- Drives a valve blade through a rod, from air at up to 9 bar on either side: 7.1 kN down, 6.6 kN up.
- Datum: the lower stop; heights up from it.
- Barrel bore 100. Stops are flat rims, 84 to 99 across, 143 apart; travel is 110.
- A bush housing, 46 across, stands 12 up through the middle of the lower stop.
- Rod: shoulder 24.9 across at 13 up, then a 17.95 hub, 16 long, with an O-ring. M16 thread starts at 32.
- A nut, 34 across, clamps the piston from above.
- Seal: 90 × 5.3 O-ring. Wear ring: 1.5 thick, 9.7 wide.
- Greased for life; 1,500 a year.

Stops 143 apart and 110 of travel fix the height at 33. All faces and grooves are round, so I turn it from 6061 bar: bore, shoulder and grooves in one chucking, which keeps them true to each other.

A well, 50 across and 13 deep, swallows the bush housing with 1 mm to spare above it, and its floor sits on the rod's shoulder. That leaves a 20 mm web for the nut to clamp, bored 18 for the hub.

The outside is 99, and the metal must not touch the barrel. The wear ring, in a groove of 96.8, stands about 0.4 proud and does the guiding. The seal groove is 90.8 at the root, which squeezes the 5.3 cord by 13%: enough to seal, with modest drag. Edges are chamfered 0.5.

The part in build123d (millimetres):

```python
"""Piston."""

from build123d import *

BORE = 100
PISTON_D = 99
PISTON_H = 33
PISTON_WELL = (50, 13)
PISTON_GROOVE = (90.8, 20.5, 26.7)
WEAR_GROOVE = (96.8, 5, 15)
HUB_D = 18
BREAK = 0.5
UP = (Align.CENTER, Align.CENTER, Align.MIN)


def turned(*points):
    """A solid of revolution about z through (diameter, z) points."""
    with BuildPart() as solid:
        with BuildSketch(Plane.XZ):
            Polygon(*[(d / 2, z) for d, z in points], align=None)
        revolve()
    return solid.part


def ring(bore, outside, start, end):
    return turned((bore, start), (outside, start), (outside, end), (bore, end))


with BuildPart() as piston:
    Cylinder(PISTON_D / 2, PISTON_H, align=UP)
    Cylinder(PISTON_WELL[0] / 2, PISTON_WELL[1], align=UP, mode=Mode.SUBTRACT)
    Hole(HUB_D / 2)
    chamfer([e for e in piston.edges().filter_by(GeomType.CIRCLE) if e.radius != PISTON_WELL[0] / 2], BREAK)
    for root, start, end in (WEAR_GROOVE, PISTON_GROOVE):
        add(ring(root, BORE, start, end), mode=Mode.SUBTRACT)

result = piston.part
```
